Please design the box that is both frame and enclosure of a bench-top turntable for jars. Datum: middle of the deck's top face, z up, x to the right seen from the front.

- A 400 mm square floor frame is welded on below, its top at z −147. A channel is welded under the deck, from side wall to side wall, and takes the main load: 20 kg of jars plus a 250 N hand.
- An 80 mm square gearhead with 8 mm corner radii comes up through the deck, centred at x −13. It is screwed to the bearing housing, which stands on the deck about the datum. The housing's flange is 148 mm across and seals on the deck with an O-ring at its rim.
- Front wall, all at z −77: 22 mm devices to IEC 60947-5-1, notch on top, at x −125 and −70; an upright rocker switch, cut-out 22.2 × 30.2, at x −10; an M12 fuse holder at x 30; a controller body 52 × 80 at x 80, with weld nuts (5.8 pilot) 45 above and below.
- Rear wall: M16 cable gland at x 48, z −77.

The inside gives off 35 W. Spills and daily wiping, no hose. 300 a year.

The box has to be tight on top and easy to wipe, so I make deck and walls from one blank of 1.5 mm stainless 304. At 300 a year, laser cutting and folding need no special tool, and every opening is cut while the sheet is flat.

The side walls are folded first, then front and rear lap over their edges with a 0.2 mm gap. That leaves four short corner seams to weld shut and grind. The folds stop 4 mm short of the corners so that they don't collide.

I leave out vents. 35 W over the 0.4 m² of deck and walls, at 5 W/m²K, means a rise of about 18 K, and vents would let spills in.

The gearhead's window is 82 mm square, 1 mm clear all round. Its corners reach 64 mm from the datum, so the bearing housing's flange, 74 mm in radius, covers it and the O-ring keeps spills out. The controller's opening is 53 × 81 mm. The holes for the 22 mm devices are 22.3 mm with the standard notch at the top, which keeps a keyed button from turning. The channel underneath carries the load, so the deck can stay thin.

The part in build123d (millimetres):

```python
"""Cabinet. Deck and four walls, folded from one blank, without vents: the metal sheds the drive's 35 W. The deck's top lies on z = 0."""

from itertools import accumulate
from build123d import *

CABINET_W = 400
CABINET_H, CABINET_T = 150, 1.5
CORNER_GAP, CORNER_RELIEF = 0.2, 4  # as folded; the corners are then TIG welded shut and ground
FLOOR_T = 3  # the walls stand on the floor frame
DRIVE_PLAY = 1  # all round the gearhead, in deck and cross member
FRAME_W = 80
FRAME_R = 8
GEAR_OFFSET = 13
PANEL_DROP = 77  # middle of the controls under the deck
STOP_X, START_X, SWITCH_X, FUSE_X, CONTROLLER_X = -125, -70, -10, 30, 80  # on the front wall
TERMINAL_PLATE_X = 104
BUTTON_HOLE, BUTTON_NOTCH_W, BUTTON_NOTCH = 22.3, 3.2, 24.1  # for 22 mm devices, to IEC 60947-5-1
HOLDER_D = 12
PANEL_PLAY = 0.2  # of the holes for gland, fuse holder and weld nuts
WELD_NUT_HOLE = 6
CONTROLLER_CUT_W = 52
CONTROLLER_CUT_H = 80
CONTROLLER_PLAY = 1  # of the cut-out
CONTROLLER_HY = 90
SWITCH_CUT_L = 30.2
SWITCH_CUT_W = 22.2
GLAND_D = 16  # entry thread, major diameter
BLOCK_W = 5.2
END_PLATE_W = 2  # closes a block's open side, and parts one circuit from the next
END_STOP_W = 6
SUPPLY_POLES = ("PE", "N", "L")  # from left to right; the contactor follows, then
DRIVE_GROUPS = (("1",), ("2", "3"), ("4", "5", "E"), ("6", "7", "8", "9", "10"))  # coil, controller's supply, tachogenerator and earth, windings
CONTACTOR_W = 45
WALL_H = CABINET_H - FLOOR_T
WALL_IN = CABINET_W / 2 - CABINET_T


def terminal_groups(groups):
    """The widths of terminal blocks in groups, each closed by an end plate."""
    widths = {}
    for group in groups:
        widths.update(dict.fromkeys(group, BLOCK_W))
        widths[f"{group[-1]} plate"] = END_PLATE_W
    return widths


ROW = {  # what stands on the mounting rail, with its width
    "left stop": END_STOP_W, **terminal_groups([pole] for pole in SUPPLY_POLES),
    "contactor": CONTACTOR_W, **terminal_groups(DRIVE_GROUPS), "right stop": END_STOP_W,
}
ROW_X = {name: end - (ROW[name] + sum(ROW.values())) / 2 for name, end in zip(ROW, accumulate(ROW.values()))}
GLAND_X = TERMINAL_PLATE_X + round(ROW_X["N"])  # on the rear wall, in line with the supply terminals


def channel(width, height, t):
    """The section of a sheet with both edges folded down, at an inside radius of one thickness. Its top lies on y = 0."""
    with BuildSketch() as section:
        with Locations((0, -height)):
            RectangleRounded(width, 2 * height, 2 * t)
            RectangleRounded(width - 2 * t, 2 * (height - t), t, mode=Mode.SUBTRACT)
            Rectangle(width, height, align=(Align.CENTER, Align.MAX), mode=Mode.SUBTRACT)
    return section.sketch


def drive_window():
    """The gearhead reaches through deck and cross member to its seat on the bearing housing."""
    with BuildSketch() as window, Locations((-GEAR_OFFSET, 0)):
        RectangleRounded(FRAME_W + 2 * DRIVE_PLAY, FRAME_W + 2 * DRIVE_PLAY, FRAME_R + DRIVE_PLAY)
    return window.sketch


def front_holes():
    """For the controls. Here and on the other walls, the deck's top lies on y = 0."""
    with BuildSketch() as holes:
        with Locations((FUSE_X, -PANEL_DROP)):
            Circle((HOLDER_D + PANEL_PLAY) / 2)
        with Locations((SWITCH_X, -PANEL_DROP)):
            Rectangle(SWITCH_CUT_W, SWITCH_CUT_L)
        with Locations((STOP_X, -PANEL_DROP), (START_X, -PANEL_DROP)):
            Circle(BUTTON_HOLE / 2)
            Rectangle(BUTTON_NOTCH_W, BUTTON_NOTCH - BUTTON_HOLE / 2, align=(Align.CENTER, Align.MIN))
        with Locations((CONTROLLER_X, -PANEL_DROP)):
            Rectangle(CONTROLLER_CUT_W + CONTROLLER_PLAY, CONTROLLER_CUT_H + CONTROLLER_PLAY)
            with GridLocations(0, CONTROLLER_HY, 1, 2):
                Circle(WELD_NUT_HOLE / 2)
    return holes.sketch


def rear_holes():
    with BuildSketch() as holes, Locations((GLAND_X, -PANEL_DROP)):
        Circle((GLAND_D + PANEL_PLAY) / 2)
    return holes.sketch


half, fold = CABINET_W / 2, CABINET_W / 2 - CORNER_RELIEF
section = channel(CABINET_W, WALL_H, CABINET_T)
with BuildPart() as cabinet:
    extrude(Plane.XZ * section, amount=fold, both=True)
    extrude(Plane.YZ * section, amount=fold, both=True)
    with BuildSketch(Plane.XY.offset(-CORNER_RELIEF)):  # front and rear lap over the sides' edges
        with GridLocations(0, CABINET_W - CABINET_T, 1, 2):
            Rectangle(CABINET_W, CABINET_T)
        with GridLocations(CABINET_W - CABINET_T, 0, 2, 1):
            Rectangle(CABINET_T, 2 * (WALL_IN - CORNER_GAP))
    extrude(amount=CORNER_RELIEF - WALL_H)
    extrude(drive_window(), amount=-CABINET_T, mode=Mode.SUBTRACT)
    extrude(Plane.XZ.offset(half) * front_holes(), amount=-CABINET_T, mode=Mode.SUBTRACT)
    extrude(Plane.XZ.offset(-half) * rear_holes(), amount=CABINET_T, mode=Mode.SUBTRACT)

result = cabinet.part
```
